Design the fixed front half of a pool robot's top, ahead of the opening lid. It carries two panels and surrounds the pump's outlet.

Heights count from the tracks' underside, y from midway between the axles toward the tail. The top follows a crown 214.2 high at y -10, with a 725 mm radius lengthwise. The frame's opening is 277 mm wide at y 13, where the lid begins, and 250 at -117. From the middle to the opening's sides the crown falls by 16.5 mm at y 13, and by 4.6 at -117. The handle's hollow starts at -126.

Four posts end at height 197, for 3.5 mm screws: (±48, 2) and (±38, -70). The outlet grille is 87 mm across at y -34. A 2 mm trim panel lies round it and should hide the screws. Ahead is a 3 mm control panel, tilted 7 degrees, with a body of 56 x 38 mm below it. Two 6 mm posts beside the body, at (±34, -99), reach down through the deck and take the clamps that hold the panel. Two floats end at 191 under (±100, -48) and lift 0.8 N each. The lid's four pins, 12 mm long at x ±69, must not creep out: two hinge pins at y -10 and two stop pins at y 8. Sun, pool water; 100,000 a year.

The deck is seen, sunlit and lightly loaded, so it is a 2.5 mm ASA shell from a polished cavity, following the crown.

Both panels lie in recesses with 2 mm floors, 2.1 mm deep for the trim panel and 3 for the control panel, so their faces run flush. The four screws sit in cups under the trim panel, which hides them. Holes of 88 mm for the grille and 57 x 39 for the control panel's body leave 0.5 mm all round. Two 7.2 mm holes let its posts through.

The underside does two more jobs. A rib over each float reaches down to 191 and keeps it on its seat. Ribs about 0.6 mm beyond both ends of the lid's pins stop them from creeping out, with no clips needed.

The rear edge leans 15 degrees so that the lid's edge swings clear. The front ends in a curved lip round the handle's hollow.

The model, in CadQuery:

```python
"""Deck."""

import math
import cadquery as cq

WALL, THICK, THIN, RIB = 2.5, 3, 2, 1.5
DRAFT = 1
GAP = 0.3
SIDES = (1, -1)  # left, right
ENDS = (-1, 1)  # nose, tail
CORNERS = [(side, end) for end in ENDS for side in SIDES]
SCREWS = {2.2: (1.7, 1.9, 2.5, 4.6), 2.9: (2.3, 2.5, 3.2, 6), 3.5: (2.7, 3, 3.9, 7.2), 4.2: (3.3, 3.6, 4.6, 8.6), 5.5: (4.3, 4.7, 6, 12)}
CLEAR, BOSS = ({d: row[k] for d, row in SCREWS.items()} for k in (2, 3))
CROWN_Z, CROWN_Y, CROWN_R = 214.2, -10, 725
CAMBER, CAMBER_Y, CAMBER_R, CAMBER_X = 16.7, 40, 1150, 138
SEAM_Y, SEAM_GAP, SEAM_LEAN = 12.7, 0.9, 15
OPENING = [(0, -156, 0.6), (55, -155.6, 0.6), (94, -153.8, 0.6), (112, -148, 0.6), (121, -135, 0.6), (125.3, -117, 1.5), (131, -83, 5), (136, -38, 5), (138.5, 13, 5), (137.3, 69, 5), (133.5, 122, 4), (130.5, 145, 3), (124, 159, 4), (110, 167, 5), (85, 171, 5), (42, 173.5, 5), (0, 174, 5)]
HANDLE_Z = 205
HANDLE_R = 2250
LINER_TOP = 195.3
DECK_FRONT = (-126, 124, -114)  # y in the middle; x and y at the corner
PANEL = [(61.5, SEAM_Y), (45.3, -80), (40.5, -120)]
PUMP_Y = -34
GRILLE_D = 87
BUTTON_Y = -99
PANEL_TILT = 7
POD = (56, 38)
POD_Y = -1.5
POD_POSTS = (-34, 34)
DECK_POSTS, DECK_POST_Z = [(side * x, y) for x, y in ((48, 2), (38, -70)) for side in SIDES], 197
HINGE_X = 69
HINGE_Y = -10
HINGE_Z = 204.5
HINGE_PIN = (3, 12)
STOP_REACH = 18
STOP_WAY = -8
STOP_Y, STOP_Z = HINGE_Y + STOP_REACH * math.cos(math.radians(STOP_WAY)), HINGE_Z + STOP_REACH * math.sin(math.radians(STOP_WAY))
DOME_Z = 133
FLOAT_X = 100
FLOAT_Y = -48
FLOAT = (36, 44, 58)


def slope(degrees):
    return math.tan(math.radians(degrees))


def post(x, y, d, root, tip):
    """A drafted round that hangs down from its root, d across at its tip."""
    height = root - tip
    return cq.Workplane(obj=cq.Solid.makeCone(d / 2, d / 2 + height * slope(DRAFT), height, cq.Vector(x, y, tip), cq.Vector(0, 0, 1)))


def bore(points, d, start, end):
    """Straight holes along z."""
    return cq.Workplane("XY", origin=(0, 0, start)).pushPoints(points).circle(d / 2).extrude(end - start)


def pads(points, width, height, root, tip):
    """Drafted blocks along z, with their size given at the root."""
    return cq.Workplane("XY", origin=(0, 0, root)).pushPoints(points).rect(width, height).extrude(tip - root, taper=DRAFT)


def across(points, x0, x1):
    """A (y, z) polygon, drawn out along x."""
    return cq.Workplane("YZ", origin=(x0, 0, 0)).polyline(points).close().extrude(x1 - x0)


def mirrored(points):
    """The whole of an outline from its half on the positive side."""
    return [*points, *[(-u, v) for u, v in reversed(points) if u]]


def spacing(points):
    steps = [0.0]
    for a, b in zip(points, points[1:]):
        steps.append(steps[-1] + math.dist(a[:2], b[:2]))
    return steps


def inset(points, by):
    """The outline moved inward in plan."""
    points, moved = [cq.Vector(*p) for p in points], []
    for k, point in enumerate(points):
        if 0 < k < len(points) - 1:
            before, after = point - points[k - 1], points[k + 1] - point
            along = before * (1 / before.Length**2) + after * (1 / after.Length**2)
        else:
            along = cq.Vector(-1 if k else 1, 0, 0)
        moved.append(point + cq.Vector(-along.y, along.x, 0).normalized() * by)
    return moved


def crown_z(x, y):
    t = x / CAMBER_X
    return CROWN_Z - (y - CROWN_Y) ** 2 / (2 * CROWN_R) - (CAMBER - (y - CAMBER_Y) ** 2 / (2 * CAMBER_R)) * (0.65 * t**2 + 0.35 * t**4)


def under_crown(depth=0):
    """All that lies so deep under the crown, or deeper."""
    rows = [[cq.Vector(x, y, crown_z(x, y) - depth) for x in range(-175, 176, 25)] for y in range(-175, 226, 40)]
    crown = cq.Face.makeSplineApprox(rows, tol=0.01, maxDeg=5)
    return cq.Workplane(obj=cq.Solid.extrudeLinear(crown, cq.Vector(0, 0, -90)))


def lid_outline(by, z0=170, z1=220):
    """The opening, less a gap, as an upright prism."""
    # the edge of the frame's opening: on the crown, and rising to the handle at the nose
    edge = [(x, y, max(crown_z(x, y) - GAP, HANDLE_Z - x**2 / (2 * HANDLE_R) if y < -100 else 0)) for x, y, _ in OPENING]
    half = cq.Edge.makeSpline(
        [cq.Vector(p.x, p.y, z0) for p in inset(edge, by)],
        tangents=[cq.Vector(1, 0, 0), cq.Vector(-1, 0, 0)],
        parameters=spacing(edge),
        scale=False,
    )
    outline = cq.Wire.assembleEdges([half, half.mirror("YZ")])
    return cq.Workplane(obj=cq.Solid.extrudeLinear(outline, [], cq.Vector(0, 0, z1 - z0)))


def beyond_seam(way, gap=SEAM_GAP / 2):
    """What lies ahead of (-1) or behind (1) the seam, which leans so that the lid swings clear."""
    y = SEAM_Y + way * gap
    return across([(y + 1.2, 160), (y + 1.2, CROWN_Z - 1.5 - 1.2 / slope(SEAM_LEAN)), (y - 1.2, CROWN_Z - 1.5 + 1.2 / slope(SEAM_LEAN)), (y - 1.2, 230), (way * 220, 230), (way * 220, 160)], -180, 180)


PANEL_PLACE = cq.Plane((0, BUTTON_Y, crown_z(0, BUTTON_Y)), (1, 0, 0), (0, -slope(PANEL_TILT), 1))


def panel_outline(rows, grow, z0=180, z1=220):
    """The tapered field of the centre and control panels, as an upright prism."""
    points = [(x + grow, y + grow * way) for (x, y), way in zip(rows, (1, -1))]
    field = cq.Workplane("XY", origin=(0, 0, z0)).polyline(mirrored(points)).close().extrude(z1 - z0)
    if rows[-1] == PANEL[-1]:
        field = field.edges("|Z").edges("<Y").fillet(3 + grow)
    return field


def behind_deck_front(by, lean):
    middle, x, y = DECK_FRONT
    radius = (x**2 + (y - middle) ** 2) / (2 * (y - middle))
    return cq.Workplane(obj=cq.Solid.makeCone(radius - by + 30 * slope(lean), radius - by - 20 * slope(lean), 50, cq.Vector(0, middle + radius, 175), cq.Vector(0, 0, 1)))


def panel_seat(depth):
    """All that lies so deep under the control panel's tilted plane, or deeper."""
    return cq.Workplane(PANEL_PLACE).workplane(offset=-depth).rect(140, 80).extrude(-40)


def make_deck():
    recess = [
        panel_outline(PANEL[:2], 0.25).cut(under_crown(THIN + 0.1)),
        panel_outline(PANEL[1:], 0.25).cut(panel_seat(THICK)),
    ]
    floor = [
        panel_outline(PANEL[:2], WALL).intersect(under_crown(1)).cut(under_crown(2 * THIN + 0.1)),
        panel_outline(PANEL[1:], WALL).intersect(under_crown(1)).cut(panel_seat(THICK + THIN)),
    ]
    lip = lid_outline(2.3, LINER_TOP).intersect(under_crown(1)).cut(behind_deck_front(WALL, 3))
    deck = (
        lid_outline(0.5)
        .intersect(under_crown())
        .cut(under_crown(WALL))
        .intersect(beyond_seam(-1))
        .union(lip.intersect(across([(-140, 170), (-108, 170), (-108, 220), (-140, 220)], -130, 130)))
        .intersect(behind_deck_front(0, 3))
    )
    for part in floor:
        deck = deck.union(part.intersect(beyond_seam(-1)))

    # ribs at both ends of the lid's pins
    keepers = pads(
        [(side * HINGE_X + way * (HINGE_PIN[1] / 2 + 1.3), (HINGE_Y + STOP_Y) / 2) for side, way in CORNERS],
        RIB + 0.3, STOP_Y - HINGE_Y + 5, CROWN_Z, STOP_Z - 2,
    )
    deck = deck.union(keepers.intersect(under_crown(1)))
    for part in recess:
        deck = deck.cut(part)

    for x, y in DECK_POSTS:  # screw cups under the centre panel
        deck = deck.union(post(x, y, 11, crown_z(x, y) - THICK, DECK_POST_Z))
        deck = deck.cut(post(x, y, 7.2, CROWN_Z, DECK_POST_Z + WALL))
    deck = deck.cut(bore(DECK_POSTS, CLEAR[3.5], DECK_POST_Z, DECK_POST_Z + WALL))
    deck = deck.cut(bore([(0, PUMP_Y)], GRILLE_D + 1, 190, 220))

    pod = (
        cq.Workplane(PANEL_PLACE)
        .center(0, POD_Y)
        .rect(POD[0] + 1, POD[1] + 1)
        .extrude(-8)
        .edges(cq.selectors.ParallelDirSelector(PANEL_PLACE.zDir))
        .fillet(5.5)
    )
    pod_posts = cq.Workplane(PANEL_PLACE).pushPoints([(x, 0) for x in POD_POSTS]).circle((BOSS[2.9] + 1.2) / 2).extrude(-8)
    deck = deck.cut(pod).cut(pod_posts)

    # ribs that hold the floats down
    ribs = pads([(side * FLOAT_X, FLOAT_Y) for side in SIDES], RIB + 0.3, 30, crown_z(FLOAT_X, FLOAT_Y) - 1.4, DOME_Z + FLOAT[2])
    return deck.union(ribs)


result = make_deck()
```
